- Carries a soldering head along a beam and joins it to four rail blocks and a belt. 1,200 a year; one piece should serve left and right heads.
- Datum: rail seat plane, midway between the rails. x runs outward along the beam, z up, d forward.
- Rail blocks: faces at d 16, centres at x −18.5 and 24.5, z ±21.5; M3 holes 20 × 25 mm.
- Belt clamp: face 1.5 behind the datum, between the blocks; M3 at x −14 and 0, z 0.
- A fixed cover in front, a channel of 1.5 mm sheet open to the rear, spans z ±31, d 26.5 to 34.5. Above it, the beam's lip starts at z 39 and reaches forward to d 33.
- Head plate: at d 47; M4 at x 2 and 40, dowels 6 mm at x 23, all at z ±38.
- Buffers, 12 mm across, strike at x −31 and 45, d 23, z 21.5.
- Load: 9 kg, 142 mm ahead of the datum; 62 N from the belt.

The head is in front of a fixed cover and the rails are behind it, so the carriage must reach round both edges. That shape is constant along x, which suits an extrusion: a plate with a rib toward the belt and a tongue above and below the cover. It is sawn to 81 mm, and seats, notches and holes are milled.

In the 8 mm slot between cover and lip, a 6 mm tongue leaves 1 mm on each side. Each tongue is 50 mm wide, but two 6.2 mm bores, the way in to the block screws at z ±34, cut almost through it and leave 37.6 mm. It carries 44 N over 23 mm, so bending is 44 × 23 / (37.6 × 6² / 6) = 4.5 MPa; the overhanging load's pull makes it about 6.5 MPa, which is little for aluminium.

The rib is 8 mm thick and passes between the blocks with 1.5 mm to spare on each side.

The middle is thickened to 13 mm so that the whole buffer meets metal. At the inner end, 5 mm notches let the buffer in. They are cut at both rails, so the piece can be turned over for the other head.

The part in CadQuery (millimetres):

```python
"""X carriage. The origin lies on the brief's datum; y runs to the rear, so d is -y."""

import cadquery as cq


def pair(half, middle=0):
    return middle - half, middle + half


def grid(xs, zs):
    """All points with these coordinates; each is one number or several."""
    xs, zs = (v if isinstance(v, (list, tuple)) else [v] for v in (xs, zs))
    return [(x, z) for x in xs for z in zs]


PITCH = {3: 0.5, 4: 0.7, 5: 0.8, 6: 1, 8: 1.25}
CLEAR = {3: 3.4, 4: 4.5, 5: 5.5, 6: 6.6, 8: 9}
COUNTERBORE = {3: 6.2, 4: 7.8, 5: 9.5, 6: 11}
PLATE = 8  # thickness of this plate, the head plate and the beam's web
DOWEL_D = 6
DOWEL_DRILL = 5.8
DOWEL_L = 10
BLOCK = {15: (42, 32, 16, 4, 20, 25, 4), 9: (29, 20, 10, 2, 10, 15, 3)}  # length, width, top, underside, holes along and across, thread depth
BLOCK_H = BLOCK[15][2]
CLAMP_SPAN = (11.5, 30.5)
CLAMP_SCREWS = pair(7)
COLUMN_Y = (115, 200)
PORTAL_TOP = 510
BEAM_Y, BEAM_Z = 148, 466
BEAM_TOP = PORTAL_TOP - BEAM_Z
BEAM_FRONT = COLUMN_Y[0] - BEAM_Y
GROOVE_H = 28
GROOVE_DEPTH = 24
X_RAIL_Z = pair((GROOVE_H + 15) / 2)
X_BLOCKS = pair(21.5, 3)
X_MOTOR_FACE = GROOVE_DEPTH + PLATE
CARRIAGE_X, HEAD_OFFSET, X_CLAMP, TONGUE, HEAD_SCREW, HEAD_DOWEL = (-36, 45), 40, -7, (32, 38), 38, 17
TONGUE_END = HEAD_OFFSET - 45
CARRIAGE_PAD = (-29, 28.5)
CARRIAGE_NOTCH = (-31, 16)
HEAD_Y = 93


def block(xs, ys, zs):
    size = [abs(b - a) for a, b in (xs, ys, zs)]
    return cq.Workplane("XY").box(*size).translate(tuple(sum(span) / 2 for span in (xs, ys, zs)))


def front(body, y, points):
    """Points (x, z) on a plane at this y that looks to the front."""
    return body.copyWorkplane(cq.Workplane("XZ", origin=(0, y, 0))).pushPoints(points)


def tapped(body, y, points, m, depth):
    """Blind threads, drilled three pitches deeper."""
    body = front(body, y, points).circle(m / 2).cutBlind(-depth)
    return front(body, y, points).circle(round(m - PITCH[m], 1) / 2).cutBlind(-(depth + 3 * PITCH[m]))


def dowelled(body, y, points, depth):
    """Blind H7 holes, drilled deeper than they are reamed."""
    body = front(body, y, points).circle(DOWEL_D / 2).cutBlind(-depth)
    return front(body, y, points).circle(DOWEL_DRILL / 2).cutBlind(-(depth + 0.6))


def counterbored(body, y, points, m, sink, depth):
    return front(body, y, points).cboreHole(CLEAR[m], COUNTERBORE[m], sink, depth)


def block_holes(along, across, size=15):
    """Where the screws of rail blocks lie: along the rails, and across them."""
    return [[v for middle in middles for v in pair(pitch / 2, middle)] for middles, pitch in zip((along, across), BLOCK[size][4:6])]


seat, rib, nose = -BLOCK_H, X_MOTOR_FACE - CLAMP_SPAN[1], HEAD_Y + PLATE - BEAM_Y
face, neck, (pad, pad_half), (notch, notch_w) = seat - PLATE, BEAM_FRONT - 1.5, CARRIAGE_PAD, CARRIAGE_NOTCH
half = [(rib, 4), (seat, 4), (seat, TONGUE[1]), (neck, TONGUE[1]), (neck, BEAM_TOP), (nose, BEAM_TOP), (nose, TONGUE[0]), (face, TONGUE[0]),
        (face, pad_half), (pad, pad_half)]
carriage = (
    cq.Workplane("YZ", origin=(CARRIAGE_X[0], 0, 0))
    .polyline(half + [(y, -z) for y, z in half[::-1]])
    .close()
    .extrude(CARRIAGE_X[1] - CARRIAGE_X[0])
)
carriage = carriage.cut(block((CARRIAGE_X[0], TONGUE_END), (nose, pad), pair(BEAM_TOP)))  # the tongues end behind the head
for z in X_RAIL_Z:
    carriage = carriage.cut(block((CARRIAGE_X[0], notch), (pad, seat), pair(notch_w / 2, z)))
along, across = block_holes(X_BLOCKS, X_RAIL_Z)
carriage = counterbored(carriage, nose, grid(along, across), 3, face + 3.5 - nose, seat - nose)
carriage = counterbored(carriage, pad, grid([X_CLAMP + v for v in CLAMP_SCREWS], 0), 3, face + 3.5 - pad, rib - pad)
carriage = tapped(carriage, nose, grid((HEAD_OFFSET - HEAD_SCREW, HEAD_OFFSET), pair(TONGUE[1])), 4, 8)
carriage = dowelled(carriage, nose, grid(HEAD_OFFSET - HEAD_DOWEL, pair(TONGUE[1])), DOWEL_L / 2)

result = carriage
```
